Behind a floor-scrubbing robot, this beam holds two rubber blades, about 540 and 545 mm wide, and leads the water caught between them to a suction hose drawing about 15 L/s. From the middle of the beam's top front edge, the front blade bears on an arc of 603 mm radius and the rear blade on one of 432 mm radius, 40 mm further back, both with their tips forward; a flat carrier plate lies on top, 4.76 mm thick, with M8 × 16 hand knobs 58 mm either side and 16.6 mm back, and a rubber cuff with a 30.8 mm bore pushes on 20 mm back. Each blade is 3 mm thick and lies under a 1.21 mm steel clamp band; blade and band are drilled for five M4 screws 13 mm below the top, one in the middle and the others in steps of 10° along the front arc and 14.5° along the rear one. At work the floor lies 36 mm below the top, the blades are pressed down with about 70 N, the water carries detergent and grit, and 3,000 beams are needed a year.

A long curved body with a channel, a spout and bosses in one piece suits die casting at 3,000 a year; A380 fills thin walls, and powder coating guards it from detergent.

In plan the beam is a crescent, 40 mm wide in the middle and thin at the tips. It is 24 mm high, which leaves 12 mm over the floor. The underside is open as a suction channel with a 4 mm roof and 5 mm side walls, 3 mm near the tips. In the middle it is 30 × 20 mm, and the space under it, 40 mm wide between the blades and 12 mm high, carries air too: 1,080 mm² in all, so each half draws 7.5 L/s at about 7 m/s. It narrows outward with the crescent.

The spout is 32 mm across, so the cuff stretches on and pulls off by hand. Bosses give the knobs 12 mm of M8 thread. Five M4 threads in each long wall clamp the blades. Walls, channel and spout have draft, so the casting leaves its die.

CAD program (FreeCAD, mm):

```python
"""Squeegee beam, drawn lifted: the floor is z = 0, and the rear lies toward +y.
The middle of its top front edge is at (0, 283, 65)."""

import math
import FreeCAD as App
import Part
from FreeCAD import Vector

DRAFT = 1
RAISED = 25  # the lifted blades' height over the floor
BLADE_Y, BLADE_R, BLADE_H, BLADE_T, SQUEEGEE_HALF = 280, 600, 40, 3, 270
BEAM_W, BEAM_H, BEAM_WALL, BEAM_REAR_R = 40, 24, 5, 432
BEAM_TOP = RAISED + BLADE_H
FRONT_CENTRE, REAR_CENTRE = BLADE_Y - BLADE_R, BLADE_Y + BLADE_T + BEAM_W - BEAM_REAR_R
STRAP_T = 1.21
STRAP_Z = BEAM_TOP - 13
FRONT_ANGLES, REAR_ANGLES = (-20, -10, 0, 10, 20), (-29, -14.5, 0, 14.5, 29)  # the blades' screws, in degrees from the middle
SPOUT_Y = BLADE_Y + BLADE_T + BEAM_W / 2
KNOB_AT = (58, 299.6)
PIPE_D = 32
Z = Vector(0, 0, 1)
SIDES = (1, -1)


def rod(at, way, d, length, draft=0):
    """A cylinder from a point; with draft it widens along its way."""
    if draft:
        return Part.makeCone(d / 2, d / 2 + length * math.tan(math.radians(draft)), length, Vector(at), way)
    return Part.makeCylinder(d / 2, length, Vector(at), way)


def drafted(first, second):
    """A ruled solid between two like wires."""
    return Part.makeLoft([first, second], True, True)


def mirrored(points):
    return [(s * p[0], *p[1:]) for s in SIDES for p in points]


def crescent(z, less, half):
    """The beam's plan between its two arcs, at height z."""
    front, rear = BLADE_R + BLADE_T + less, BEAM_REAR_R - less
    a, b = FRONT_CENTRE + math.sqrt(front ** 2 - half ** 2), REAR_CENTRE + math.sqrt(rear ** 2 - (half + 2) ** 2)
    front_left, front_right = Vector(-half, a, z), Vector(half, a, z)
    rear_left, rear_right = Vector(-half - 2, b, z), Vector(half + 2, b, z)
    return Part.Wire([
        Part.Arc(front_left, Vector(0, FRONT_CENTRE + front, z), front_right).toShape(),
        Part.LineSegment(front_right, rear_right).toShape(),
        Part.Arc(rear_right, Vector(0, REAR_CENTRE + rear, z), rear_left).toShape(),
        Part.LineSegment(rear_left, front_left).toShape(),
    ])


def rectangle(z, width):
    x = width / 2
    return Part.makePolygon([Vector(-x, 160, z), Vector(x, 160, z), Vector(x, 360, z), Vector(-x, 360, z), Vector(-x, 160, z)])


def radial(angle):
    return Vector(math.sin(math.radians(angle)), math.cos(math.radians(angle)), 0)


BLADE_SCREWS = [(Vector(0, FRONT_CENTRE, STRAP_Z) + radial(a) * (BLADE_R - STRAP_T), radial(a) * -1) for a in FRONT_ANGLES] + [
    (Vector(0, REAR_CENTRE, STRAP_Z) + radial(a) * (BEAM_REAR_R + BLADE_T + STRAP_T), radial(a)) for a in REAR_ANGLES]
as_cast = False

foot, roof = BEAM_TOP - BEAM_H, BEAM_TOP - 4
channel, tips = [drafted(crescent(foot, wall - 0.4, half), crescent(roof, wall, half - 0.5)) for wall, half in [(BEAM_WALL, 236), (3, 266)]]
middle = drafted(rectangle(foot - 1, 449), rectangle(roof + 1, 450))

beam = drafted(crescent(foot, -0.15, SQUEEGEE_HALF), crescent(BEAM_TOP, 0.15, SQUEEGEE_HALF - 0.5))
for x, y in mirrored([KNOB_AT]):
    channel = channel.cut(rod((x, y, BEAM_TOP - 12), Z, 14, 10, 2))
beam = beam.cut(channel)  # suction channel
beam = beam.cut(tips.cut(middle))
beam = beam.fuse(rod((0, SPOUT_Y, BEAM_TOP), Z, PIPE_D, 24, -0.6)).removeSplitter()  # hose spout
beam = beam.cut(rod((0, SPOUT_Y, roof), Z, 26, 28, -DRAFT))
for x, y in mirrored([KNOB_AT]):
    beam = beam.cut(rod((x, y, foot), Z, 6 if as_cast else 8, BEAM_H))
if not as_cast:
    for p, out in BLADE_SCREWS:
        beam = beam.cut(rod(p, out * -1, 4, STRAP_T + BLADE_T + BEAM_WALL + 0.5))

result = beam
Part.show(result)
```
